Two boxes of electronics live in the closed bridge of our boat, and they need a mount that keeps them off the floor, where water may collect. One is a network hub, 160 x 90 x 30 and 420 g, with two M4 threads in its back, 140 apart on its long centre line. The other is a satellite receiver, 80 x 60 x 25 and 150 g, with two M4 threads 60 apart.

Everything goes in and out through a floor opening 420 wide and 280 long. Take its aft edge and the boat's centre line as datum. The floor is 2 mm thick and has three 5.5 holes, 34 behind that edge, at the centre and 140 to each side. They are screwed from below. The lid's own screws reach 17 behind the edge. A beam crosses 62 behind it, and the roof is 130 above the floor. Plugs must be reachable by hand through the opening. Allow ten times the boxes' weight for knocks.

If the boxes lay flat, their plugs would point at the roof. Standing upright behind the opening, they face the hand that comes in. That calls for an angle: one laser-cut sheet of 3 mm 5052 with a single square bend.

The upright is 320 long, so both boxes fit side by side and the shelf still passes the 420 opening. It rises 116 above the foot, which leaves 11 under the roof. The boxes are centred on its height, so the hub hangs 13 clear of the foot. Four 4.5 holes take their screws from behind; the beam is 6 further back.

The foot reaches 30 forward and ends 23 behind the opening's edge, clear of the lid's screws. It has three 6.4 holes for M5 clinch nuts, because nobody can hold a loose nut there while turning a screw from below.

Ten times the boxes' weight is 56 N. At 60 above the foot, it puts 7 MPa into the bend.

The model, in build123d:

```python
"""Sensor shelf. x runs to port from the boat's centre line, y up from the upright's mid-height, z forward from its front face, which stands 53 behind the opening's aft edge."""

import math
from build123d import *

PLATE = 3
DOUBLER = 6
CLEAR = {3: 3.4, 4: 4.5, 5: 5.5, 6: 6.6, 8: 9}  # ISO 273 medium
CLINCH = {4: (5.4, 7.9, 2), 5: (6.4, 8.7, 2), 6: (8.7, 11, 4)}  # hole, body, height
SHELF, SHELF_Y, SHELF_SCREW, SHELF_PITCH = (320, 116, 30), 383, 19, 140  # length, height and foot of the bow electronics' bracket
UNITS = {"Vision computer": ((180, 130, 55), (-142, -66), 5), "Router": ((110, 70, 28), (-178, 96), 3), "Inertial unit": ((44, 40, 22), (-90, 28), 1),
         "Converter": ((74, 60, 30), (-76, 100), 4), "Fuse block": ((130, 56, 30), (36, 104), 8), "Contactor": ((70, 46, 55), (36, 24), 3),
         "Speed controller": ((96, 50, 28), (176, 104), 4), "Remote receiver": ((56, 36, 18), (190, -100), 3), "Drive fuse block": ((90, 44, 30), (176, -36), 4),
         "Sensor hub": ((160, 90, 30), (-60, 0), 8), "RTK receiver": ((80, 60, 25), (110, 0), 2)}


def sin(angle):
    return math.sin(math.radians(angle))


def tan(angle):
    return math.tan(math.radians(angle))


def sided(s, point):
    x, y, z = point
    return Vector(s * x, y, z)


def corners(pitch):
    return [(a * pitch[0] / 2, b * pitch[1] / 2) for a in (1, -1) for b in (1, -1)]


def sides_of(facet):
    return list(zip(facet, facet[1:] + facet[:1]))


def normal(facet):
    return sum((a.cross(b) for a, b in sides_of(facet)), Vector()).normalized()


def shared(facet, other):
    """The number of the facet's side that the other facet has too."""
    return next((k for k, (a, b) in enumerate(sides_of(facet)) for c, d in sides_of(other) if (a - d).length + (b - c).length < 0.001), None)


def across(*points):
    """A facet that spans the centre plane, from the corners of its +x half."""
    return [Vector(p) for p in points] + [sided(-1, p) for p in points[::-1] if abs(Vector(p).X) > 0.001]


def trimmed(facet, setbacks):
    """The facet's sides, each moved inward by its setback."""
    n = normal(facet)
    ways = [(b - a).normalized() for a, b in sides_of(facet)]

    def end(corner, k, other):
        point, turn = corner + n.cross(ways[k]) * setbacks[k], ways[k].dot(n.cross(ways[other]))
        return point if abs(turn) < 0.001 else point + ways[k] * ((setbacks[other] - (point - corner).dot(n.cross(ways[other]))) / turn)

    return [(end(a, k, k - 1), end(b, k, (k + 1) % len(facet))) for k, (a, b) in enumerate(sides_of(facet))]


def fold(skin, names, t, laps=(), relief=0, radius=0):
    """Adds the named facets as one folded sheet, t thick inward; each is bent from the first one before it that it borders.
    Other borders are weld seams: corner to corner, or under a facet of laps. Bends that run into one corner stop short of it by relief."""
    bends = [(next(p for p in names[:k] if shared(skin[p], skin[c]) is not None), c) for k, c in enumerate(names) if k]
    rank = lambda name: laps.index(name) if name in laps else len(laps)
    borders, r = {}, radius or t
    for name in names:
        facet, n, setbacks = skin[name], normal(skin[name]), []
        for k, (a, b) in enumerate(sides_of(facet)):
            others = [o for o in skin if o != name and shared([a, b], skin[o]) == 0 and shared(facet, skin[o]) is not None]
            others += [o for o in laps if o != name and all(abs((p - skin[o][0]).dot(normal(skin[o]))) < 0.001 for p in (a, b))]
            if not others:
                setbacks.append(0)
                continue
            other, m = others[0], normal(skin[others[0]])
            angle, convex = n.get_angle(m), n.cross(b - a).dot(m) < 0
            if (name, other) in bends or (other, name) in bends:
                setbacks.append((r + t if convex else r) * tan(angle / 2))
            elif not convex:
                setbacks.append(0)
            elif other in names:
                setbacks.append(t * tan(angle / 2) + 0.2)
            elif rank(other) == rank(name) or angle < 30:
                setbacks.append(t * tan(angle / 2))
            elif rank(other) < rank(name):
                setbacks.append(t / sin(angle) if angle < 90 else t * tan(angle / 2))
            else:
                setbacks.append(-t / tan(angle) if 70 < angle < 89.9 else 0)
        borders[name] = trimmed(facet, setbacks)
        points = [p for border in borders[name] for p in border]
        extrude(Face(Wire.make_polygon([p for p, q in sides_of(points) if (p - q).length > 0.001])), t, dir=-n)
    for parent, child in bends:
        n, m, k = normal(skin[parent]), normal(skin[child]), shared(skin[parent], skin[child])
        (a, b), (d, c) = borders[parent][k], borders[child][shared(skin[child], skin[parent])]
        way = (b - a).normalized()
        meets = [sum(any((p - q).length < 0.001 for q in skin[o]) for o in names) > 2 for p in sides_of(skin[parent])[k]]
        a, b = a + way * (max(0, (c - a).dot(way)) + relief * meets[0]), b + way * (min(0, (d - b).dot(way)) - relief * meets[1])
        convex = n.cross(way).dot(m) < 0
        revolve(Face(Wire.make_polygon([a, b, b - n * t, a - n * t])), Axis(a - n * (r + t), way) if convex else Axis(a + n * r, -way), n.get_angle(m))


SHELF_SCREWS = [(k * SHELF_PITCH, SHELF_Y - SHELF_SCREW) for k in (-1, 0, 1)]


def holes(plane, points, d, reach=2 * DOUBLER):
    """Cuts round holes through what lies within reach of the plane."""
    with BuildSketch(plane) as pattern:
        with Locations(*points):
            Circle(d / 2)
    extrude(pattern.sketch, reach, both=True, mode=Mode.SUBTRACT)


def unit_screws(name):
    length, width, _ = UNITS[name][0]
    return corners((length - 20, width - 20)) if width > 100 else [(a * (length / 2 - 10), 0) for a in (1, -1)]


SHELF_UNITS = [(name, UNITS[name][1]) for name in ("Sensor hub", "RTK receiver")]

x, y, foot = SHELF[0] / 2, SHELF[1] / 2, SHELF[2]
with BuildPart() as part:
    fold({"web": across((x, -y, 0), (x, y, 0)), "foot": across((x, -y, foot), (x, -y, 0))}, ["web", "foot"], PLATE)
    holes(Plane.XZ.offset(y), [(along, SHELF_SCREW) for along, _ in SHELF_SCREWS], CLINCH[5][0])
    for name, place in SHELF_UNITS:
        holes(Plane((*place, 0)), unit_screws(name), CLEAR[4])

result = part.part
```
